Two hundred times a year, a drone's 2.35 kg battery has to be anchored to a soft foam floor. The part lies in a recess 108.6 mm wide and 332 mm long. Measured aft from the recess's front edge, the 88 mm wide pack covers 3 to 193 mm. Two 20 mm straps pass beside and under it at 53 and 143 mm. Two hook-and-loop strips, 16 mm wide and centred 33 mm each side of the middle, run from 18 to 178 mm. The floor is hollow under the recess: the part is glued to four foam ribs that cross it, centred at 13, 98, 178 and 253 mm. A 3 g gust pulls on the straps with about 70 N, shared by four strap legs.

Foam alone would tear at the straps, so a tough sheet, glued into the recess, has to spread about 17 N from each strap leg. Polycarbonate 1.5 mm thick does this without splitting at the slots, and a flat part can be routed from sheet with no mould; the slots' 1 mm corners take a 2 mm cutter. A laser would char the edges. The straps pull between the ribs, which stand up to 85 mm apart. Even if the sheet were only held at the ribs and free to tilt there, 17 N would bend the 27 mm of sheet left beside a window and a slot to about 36 MPa, against a yield strength of some 60 MPa.

The sheet is 108 x 320 mm. Four slots, 3 x 23 mm, stand 91 mm apart across the tray, just outside the 88 mm pack, so the straps run straight up its sides. Each slot keeps 7 mm of sheet to the edge.

Much of the sheet that carries no strip or strap is cut away. Five windows, 48 x 52 mm, run down the middle, 1 mm clear of the strips. Four more, 16 x 52 mm, lie behind the strips' ends. Cross bars 10 mm wide remain between them. The windows bring the tray from 62 g to about 33 g.

The part in CadQuery (millimetres):

```python
"""Battery tray.

The origin is the middle of the sheet's underside, and y runs aft. TRAY_Y and STRAPS count from a point
on the aircraft 348.3 mm aft of the recess's front edge; the sheet begins 0.3 mm aft of that edge.
"""

import cadquery as cq

TRAY = (108, 320, 1.5)
TRAY_Y = -188
BATTERY = (88, 190, 66)
BATTERY_PAD, BATTERY_PAD_X = (16, 160, 2), 33  # 51 cm2 of hook and loop hold the pack fore and aft, wherever balance wants it
STRAPS = (-295, -205)
STRAP_W = 20

sheet = cq.Workplane("XY").rect(*TRAY[:2]).extrude(TRAY[2]).edges("|Z").fillet(6)

strap_slots = (
    cq.Workplane("XY")
    .pushPoints([(side * (BATTERY[0] + 3) / 2, y - TRAY_Y) for y in STRAPS for side in (-1, 1)])
    .rect(3, STRAP_W + 3)
    .extrude(TRAY[2])
    .edges("|Z")
    .fillet(1)
)

middle_windows = (
    cq.Workplane("XY")
    .rarray(1, 62, 1, 5)
    .rect(2 * BATTERY_PAD_X - BATTERY_PAD[0] - 2, 52)
    .extrude(TRAY[2])
    .edges("|Z")
    .fillet(5)
)

side_windows = (
    cq.Workplane("XY")
    .center(0, 93)
    .rarray(76, 62, 2, 2)
    .rect(16, 52)
    .extrude(TRAY[2])
    .edges("|Z")
    .fillet(5)
)

result = sheet.cut(strap_slots).cut(middle_windows).cut(side_windows)
```
